Four of these stand in a row at the open end of a cargo housing and hold a rack for display shapes; 200 a year. Datum: top face and centreline of the low rail they stand on, a 20 mm square tube running across the robot. Rack rails, also 20 mm square, meet the post from both sides, centred 198 mm up. Their clear length between neighbouring posts is 115 mm, at 135 mm spacing. On two of the posts an antenna bracket, 20 mm wide, is welded to the rear between 14 and 59 mm up; its leg stands 20 mm aft of the centreline.

The shapes' axes are 257 mm up, and the posts should flank them to just above that. The lid closes at 306 mm. A 2 mm cap shuts the top. Visitors leaning on a shape put about 260 N down each post.

The load is small, so the neighbours choose the section. Spacing and rail length leave 20 mm across the robot. The antenna bracket's leg stands 20 mm aft of the low rail's centreline, and a post centred on that rail must be 40 mm deep to reach it. A 20 mm square tube would stop 10 mm short.

I therefore use 40 × 20 mm hollow section with a 1.5 mm wall, long side fore and aft. That is also more than five times stiffer against fore-and-aft sway than the square tube. The rack rails land in the middle of its wide sides, with 10 mm left on each side for the weld.

Sawn square at 278 mm, it ends 21 mm above the shapes' axes and, with its cap, 26 mm below the lid. It needs no holes.

The part in FreeCAD (millimetres):

```python
"""Upright."""

"""A sawn tube, centred along z."""

import FreeCAD as App
import Part
from FreeCAD import Vector

TUBE = 20
TUBE_WALL = 1.5
LOW_RAIL_Z = 530
UPRIGHT_W = 40
UPRIGHT_Z = (LOW_RAIL_Z + TUBE / 2, 818)


def rounded_bar(w, h, r, length):
    """Bar centred on the origin, its long edges rounded."""
    bar = Part.makeBox(w, h, length, Vector(-w / 2, -h / 2, -length / 2))
    return bar.makeFillet(r, [e for e in bar.Edges if e.BoundBox.ZLength > length / 2])


def box_section(w, h, wall, length):
    """Hollow section to EN 10219."""
    outside = rounded_bar(w, h, 2 * wall, length)
    inside = rounded_bar(w - 2 * wall, h - 2 * wall, wall, length)
    return outside.cut(inside)


w = UPRIGHT_W
h = TUBE
wall = TUBE_WALL
length = UPRIGHT_Z[1] - UPRIGHT_Z[0]

result = box_section(w, h, wall, length)
Part.show(result)
```
